- Closes the top of a ball launcher's turning gear, in sight of the player.
- Datum: the turning axis at the seam with the housing; y to the rear, z up.
- Housing rim: x ±60, y -32 to 40, corners rounded 7 in front and 45 behind.
- The housing's front is open up to the rim over x ±40.7. A bracket turns in it, 22° each way; at either end of its swing its web comes to y -33.2 at z 0, and must not touch the cap.
- An inner deck stands 2.7 mm inside that outline and rises to z 1.
- Three 2.9 tapping screws come up from below at (±48, -20) and (-27, 23); their tips reach z 9.
- The gear sector's hub ends at z 25 on the axis. It is loose upward and must stay in mesh.
- Gears and leads reach z 31.
- Indoor use, no load beyond handling; 3,000 a year.

It is a visible, lightly loaded cover, so I mould it in ABS with 2.5 mm walls, parted at the rim. It stands 42 mm high, which leaves 8.5 mm between the leads and the roof.

The screws come from below, so the outside has no holes. Three slender bosses hang from the roof to the deck at z 1, and each gives its screw 8 mm of thread. They are solid for the last 12.5 mm and 6.4 mm thick where they meet the roof, which the label field thins to 2 mm, so they leave sink marks on the side that the player sees. The field therefore reaches x ±53 and from y -26 to 30, and the label covers all three marks with at least 1.5 mm to spare. A field that ended at x ±48 would leave half of each front mark bare.

A fourth boss, on the turning axis, ends 0.3 mm above the gear sector. It keeps the sector down without a clip or screw of its own.

The inside of the rim drops over the raised deck with 0.2 mm of play, which centres the cap. Outside, a lip 2.5 mm high stands 1 mm proud and hides small mismatches at the seam. It is left off in front over x ±40, where there is no housing wall to match. There it would reach y -33, only 0.2 mm from the turning bracket's web at either end of the swing, and play and moulding tolerances can use that up, so the bracket might rub. Without it the web has 1.2 mm. The roof has a shallow field for a label.

The model, in CadQuery:

```python
"""Cap. The seam, z 0 in the brief, lies at z = 440 here."""

import math
import cadquery as cq


def tan(degrees):
    return math.tan(math.radians(degrees))


WALL, DRAFT, PIN_DRAFT = 2.5, 1, 0.6
PILOT = 2.3
TOP_X, TOP_FRONT, TOP_REAR, TOP_ROUND = 60, -32, 40, 45
TOP_SEAM = 440
CAP_TOP = 482
CAP_LIP = 1
LIP_GAP = 40  # half the width over which the front has no lip
TOP_POSTS = [(-48, -20), (48, -20), (-27, 23)]
DECK_Z = TOP_SEAM - 1.5
GEAR_Z = 459
GEAR_W = 6


def outline(x, front, rear, front_round, rear_round):
    """A rectangle from -x to x, with its front and rear corners rounded."""
    return (
        cq.Sketch()
        .push([(0, (front + rear) / 2)])
        .rect(2 * x, rear - front)
        .reset()
        .vertices("<Y")
        .fillet(front_round)
        .reset()
        .vertices(">Y")
        .fillet(rear_round)
        .reset()
    )


def boss(d, z0, z1, draft=PIN_DRAFT):
    """A round from z0 to z1, d across at z1 and wider at its root."""
    height = abs(z1 - z0)
    return cq.Solid.makeCone(
        d / 2 + height * tan(draft), d / 2, height, cq.Vector(0, 0, z0), cq.Vector(0, 0, z1 - z0)
    )


def pilot(z0, z1, d=PILOT):
    """A cored hole that a tapping screw enters at z0; d is its mean diameter."""
    return boss(d - abs(z1 - z0) * tan(PIN_DRAFT), z0, z1)


def top_plan(inset):
    return outline(TOP_X - inset, TOP_FRONT + inset, TOP_REAR - inset, 7 - inset, TOP_ROUND - inset)


def top_body(inset, end, edge):
    """From the seam to the closed end."""
    return (
        cq.Workplane("XY", origin=(0, 0, TOP_SEAM))
        .placeSketch(top_plan(inset))
        .extrude(end - inset - TOP_SEAM, taper=DRAFT)
        .faces(">Z")
        .edges()
        .fillet(edge - inset)
    )


roof = CAP_TOP - WALL

lip = (
    cq.Workplane("XY", origin=(0, 0, TOP_SEAM))
    .placeSketch(top_plan(-CAP_LIP))
    .extrude(2.5, taper=DRAFT)
)
# room for the bracket's web
web_gap = (
    cq.Workplane("XY", origin=(0, TOP_FRONT - 1, TOP_SEAM + 3))
    .rect(2 * LIP_GAP, 4)
    .extrude(-4, taper=DRAFT)
)
# label field, over the screw bosses' sink marks
label = (
    cq.Workplane("XY", origin=(0, 0, CAP_TOP))
    .placeSketch(outline(TOP_X - 7, TOP_FRONT + 6, TOP_REAR - 10, 4, 34))
    .extrude(-0.5, taper=20)
)

part = (
    lip.cut(web_gap)
    .union(top_body(0, CAP_TOP, 3.5))
    .cut(top_body(WALL, CAP_TOP, 3.5))
    .cut(label)
)

post = boss(5.6, roof, DECK_Z + WALL)
post_hole = pilot(DECK_Z + WALL, DECK_Z + WALL + 26)
for x, y in TOP_POSTS:
    part = part.union(cq.Workplane(obj=post.translate(cq.Vector(x, y, 0))))
    part = part.cut(cq.Workplane(obj=post_hole.translate(cq.Vector(x, y, 0))))

part = part.union(cq.Workplane(obj=boss(10, roof, GEAR_Z + GEAR_W + 0.3)))  # keeps the sector down
part = part.cut(cq.Workplane(obj=boss(6.6, GEAR_Z + GEAR_W, roof)))

result = part
```
